We need an adapter between a round tool coupling and the narrow arm that holds a welding torch. Origin: the tool axis, on the adapter's lower face.

Above lies the coupling's plate, 63 mm across and 10 mm thick, with four through M5 threads on a 50 mm circle at 45°. Two 4 mm pins stand 4 mm out of it, at 90° and 260° on that circle. Its whole face must seat flat.

Below is the arm's root, from x = -7 to 25 mm and 20 mm wide. It has M4 threads for 8.5 mm of screw at x = 2 and 17, y = ±5.5 mm, and two 3 mm pins standing 4 mm up at x = -3 and 21.5 mm, y = 0.

The arm is fitted first, then the coupling, which must come off with the arm in place. The load is up to 15 N m in any direction. Spatter and dust are about. The run is 50 a year.

Both joints need screws from opposite sides, so thickness is the main choice. I take 12 mm, a disc of 63 mm turned from a 6061-T6 slug and drilled from both faces.

The arm's four M4 × 16 screws go in from above. Their heads sink 4.5 mm, under the face where the coupling seats, and 7.5 mm of metal remains. Their rows are only 11 mm apart, so sideways 15 N m gives 15 / 0.011 / 2 = 680 N a screw, which M4 carries easily.

The coupling's M5 × 16 screws come from below, sunk 5.5 mm, and enter its plate by 9.5 mm. Their heads lie 3 mm clear of the arm's flanks, so a key reaches them with the arm on.

Each pair of pins gets one round hole and one slot that points at it, both 0.02 mm over the pin. That places the pieces exactly without asking for an exact pin distance. Lead-ins help the pins find their seats.

The part in CadQuery (millimetres):

```python
"""Bracket plate."""

import math
import cadquery as cq

INDEX_PLAY, SLOT_PLAY = 0.02, 0.5  # a locating pin's hole is so much over it; the pin that only clocks has a slot, with so much room toward each end
LEAD = 0.5  # lead-in chamfer
EDGE = 0.3  # broken edge
CLEAR = {4: 4.5, 5: 5.5}
HEAD = {4: 7, 5: 8.5}  # ISO 4762
DRILL_POINT = 0.3  # height of a 118 degree point, times the drill
FLANGE_CIRCLE = 50

INDEX_ANGLES = (90, 260)
TOOL_D = 63
TOOL_PLATE = 10  # the spigot plate's thickness
TOOL_SCREW = 5  # the spigot's thread
INDEX_PIN = (4, 20, 6)  # diameter, length, how far it enters the socket
BRACKET_PLATE = 12
BRACKET_SCREWS, BRACKET_ROWS, BRACKET_PINS, BRACKET_PIN = (2, 17), (-5.5, 5.5), (-3, 21.5), (3, 8)


def polar(radius, angle):
    return radius * math.cos(math.radians(angle)), radius * math.sin(math.radians(angle))


def pin_hole(d, depth):
    """The round seat of a locating pin."""
    core = round(d - 0.2, 1)
    return (
        cq.Workplane("XZ")
        .polyline([
            (0, 0),
            (d / 2, 0),
            (d / 2, -depth - 0.5),
            (core / 2, -depth - 0.5),
            (core / 2, -depth - 1.5),
            (0, -depth - 1.5 - DRILL_POINT * core),
        ])
        .close()
        .revolve(360, (0, 0, 0), (0, 1, 0))
    )


def pin_slot(d, depth):
    """The seat of a pin that only clocks: a slot along x, which takes up errors of pitch and growth with heat."""
    return (
        cq.Workplane("XY")
        .rect(d + 2 * SLOT_PLAY, d)
        .extrude(-depth - 0.5)
        .edges("|Z")
        .fillet(0.45 * d)
    )


def pin_seats(plate, first, second, z, d, depth, lead, down=False):
    """Two pins place a piece: one in a round hole, one in a slot that points at it."""
    hole, slot = pin_hole(d, depth), pin_slot(d, depth)
    if down:
        hole = hole.rotate((0, 0, 0), (1, 0, 0), 180)
        slot = slot.rotate((0, 0, 0), (1, 0, 0), 180)
    angle = math.degrees(math.atan2(second[1] - first[1], second[0] - first[0]))
    slot = slot.rotate((0, 0, 0), (0, 0, 1), angle)
    plate = plate.cut(hole.translate((*first, z))).cut(slot.translate((*second, z)))

    reach = d / 2 + SLOT_PLAY + 0.1
    mouths = [
        cq.selectors.BoxSelector((x - reach, y - reach, z - 0.1), (x + reach, y + reach, z + 0.1))
        for x, y in (first, second)
    ]
    return plate.edges(mouths[0] + mouths[1]).chamfer(lead)


def counterbore(thread):
    return HEAD[thread] + 0.5


def make_bracket_plate():
    plate = (
        cq.Workplane("XY")
        .circle(TOOL_D / 2)
        .extrude(BRACKET_PLATE)
        .edges("%CIRCLE")
        .chamfer(LEAD)
        .faces("<Z")
        .workplane(origin=(0, 0, 0))
        .polarArray(FLANGE_CIRCLE / 2, 45, 360, 4)
        .cboreHole(CLEAR[TOOL_SCREW], counterbore(TOOL_SCREW), 5.5)
        .faces(">Z")
        .workplane(origin=(0, 0, BRACKET_PLATE))
        .pushPoints([(x, y) for x in BRACKET_SCREWS for y in BRACKET_ROWS])
        .cboreHole(CLEAR[4], counterbore(4), 4.5)
    )
    index_places = [polar(FLANGE_CIRCLE / 2, angle) for angle in INDEX_ANGLES]
    plate = pin_seats(plate, *index_places, BRACKET_PLATE, INDEX_PIN[0] + INDEX_PLAY, INDEX_PIN[1] - INDEX_PIN[2] - TOOL_PLATE, LEAD)
    bracket_places = [(x, 0) for x in BRACKET_PINS]
    return pin_seats(plate, *bracket_places, 0, BRACKET_PIN[0] + INDEX_PLAY, BRACKET_PIN[1] / 2, EDGE, down=True)


result = make_bracket_plate()
```
